Two ground 12 mm rods guide a gantry's carriage, and a block at each end holds them. How firmly it does so decides how far the gantry sags. Heights are from the plate that the block stands on; y is from its middle.

- Rods: 320 long with an M5 thread in each end, axes at y ±30 and 34 high. 300 mm must stay free between the blocks.
- The ends must be held against tilting, and the rods must be parallel.
- Load with the carriage close to one block: 241 N down on one rod, 191 N up on the other.
- Plate: M4 screws from below at y ±30, 7 outward from the block's inner face.
- At one end of the gantry only, a belt tensioner pulls through the block: an M4 screw at y 0, 12.75 high, with a compression spring 8 in diameter, 12 long when fitted, 50 N.
- Needed: 600 a year, two per gantry.

The rods need accurate, deep seats at a fixed spacing, so I mill the block from aluminium bar, 14 x 84 x 44 mm, and anodise it. Both seats are bored to 12.01 mm in one set-up, so each pair of blocks has the same spacing and the rods lie parallel.

Each seat is 10 mm deep, which puts the free length at 300 mm. An M5 screw through the remaining 4 mm pulls the rod's end face hard onto the floor of the seat. Floor and bore together hold the rod as a beam with fixed ends, which sags a quarter as much as one that merely rests.

The tensioner's spring sits in an 8.6 mm pocket, 12 mm deep from the outer face, against a 2 mm web. When the spring's end is level with the face, the tension is right, so nobody needs a gauge. I give both blocks this pocket: the block is symmetrical, so one part then serves both ends.

The part in CadQuery (millimetres):

```python
"""Rod block."""

import cadquery as cq

M4_CLEAR = 4.5
M5_CLEAR = 5.5
LEAD_IN = 0.4
THREAD_PITCH = {3: 0.5, 4: 0.7, 5: 0.8}
M4_DEEP = 12
CORE_PAST = 2
IDLER_L = 9.5
PLATE_T = 2
SHELF_Z = 104
X_ROD_Z = 138
X_ROD_GAP = 60
ROD_BLOCK = (14, 84, 44)
ROD_SEAT = (12.01, 10)
POST = (8, 3.2, 6)
X_BELT_Z = SHELF_Z + PLATE_T + POST[2] + IDLER_L / 2
SPRING_SEAT, SPRING_L = 8.6, 12


def pair(gap):
    return (-gap / 2, gap / 2)


def tapped(d, depth, plane, places, way):
    """Blind tapped holes from the plane, along its normal (way 1) or against it (-1)."""
    thread = cq.Workplane(plane).pushPoints(places).circle(d / 2).extrude(way * depth)
    core = (
        cq.Workplane(plane)
        .pushPoints(places)
        .circle((d - THREAD_PITCH[d]) / 2)
        .extrude(way * (depth + CORE_PAST))
    )
    return thread.union(core)


rods = [(y, X_ROD_Z - SHELF_Z) for y in pair(X_ROD_GAP)]
spring = [(0, X_BELT_Z - SHELF_Z)]

rod_seats = (  # H7
    cq.Workplane("YZ").pushPoints(rods).circle(ROD_SEAT[0] / 2).extrude(ROD_SEAT[1])
)
rod_screws = cq.Workplane("YZ").pushPoints(rods).circle(M5_CLEAR / 2).extrude(ROD_BLOCK[0])
spring_screw = cq.Workplane("YZ").pushPoints(spring).circle(M4_CLEAR / 2).extrude(ROD_BLOCK[0])
spring_seat = (  # seat of the tension spring
    cq.Workplane("YZ")
    .workplane(offset=ROD_BLOCK[0])
    .pushPoints(spring)
    .circle(SPRING_SEAT / 2)
    .extrude(-SPRING_L)
)

result = (
    cq.Workplane("XY")
    .box(*ROD_BLOCK, centered=(False, True, False))
    .cut(rod_seats)
    .faces("<X")
    .edges("%CIRCLE")
    .chamfer(LEAD_IN)
    .cut(rod_screws)
    .cut(spring_screw)
    .cut(spring_seat)
    .cut(tapped(4, M4_DEEP, "XY", [(ROD_BLOCK[0] / 2, y) for y in pair(X_ROD_GAP)], 1))
)
```
